At the blind end of a truck's battery bay nobody can reach a screw. Two small catches there must stop the battery as it slides home, and keep that end from jumping.

Measure from the floor's top face and from the edge of the battery's lug when home.
- The lug is 8 thick, slides on the steel floor, and projects 32 from the battery's case.
- Behind the lug's edge, 65 mm are free to the bay's wall.
- The battery weighs 62 kg. A jolt of 2 g along its slide puts 0.6 kN on each catch; allow 0.3 kN upward on each.
- The lug may arrive up to 2 mm high and must find its own way in.
- It must release when the battery is drawn out.
- 300 are needed each year.

A hook-shaped plate does both jobs: its upright edge stops the lug and its lip holds it down. I laser-cut it from 8 mm S235 and weld it to the floor, standing on edge along the slide.

The jaw is 8.5 high, so the 8 mm lug has 0.5 mm of play and doesn't bind on paint. The lip reaches 16 over the lug and stays 16 short of the battery's case. Over its last 6 mm the underside rises by 3, which catches a lug that comes in 2 mm high.

The foot runs 20 back from the stop, well inside the free 65, and gives the weld length against the push. Overall height is 24, which leaves 15.5 mm of steel above the jaw. An upward 0.3 kN at the lip's tip bends that by about 15 MPa. The upper corners are rounded, R4 and R8.

The model, in FreeCAD:

```python
"""Battery keeper. Stops the battery and holds its lug down; the lip has a lead-in."""

import FreeCAD as App
import Part
from FreeCAD import Vector

BATTERY_LUG = 8
BATTERY_KEEPER, KEEPER_LIP, KEEPER_PLAY = (8, 20, 24), 16, 0.5  # thickness, foot and height


(thick, foot, height), jaw = BATTERY_KEEPER, BATTERY_LUG + KEEPER_PLAY
corners = [(-foot, 0), (0, 0), (0, jaw), (KEEPER_LIP - 6, jaw), (KEEPER_LIP, jaw + 3), (KEEPER_LIP, height), (-foot, height)]
profile = Part.makePolygon([Vector(-thick / 2, y, z) for y, z in corners + corners[:1]])
keeper = Part.Face(profile).extrude(Vector(thick, 0, 0))

# round the two top corners
for y, radius in ((KEEPER_LIP, 4), (-foot, 8)):
    corner = Vector(0, y, height)
    edges = [e for e in keeper.Edges if e.CenterOfMass.distanceToPoint(corner) < 0.001]
    keeper = keeper.makeFillet(radius, edges)

result = keeper
Part.show(result)
```
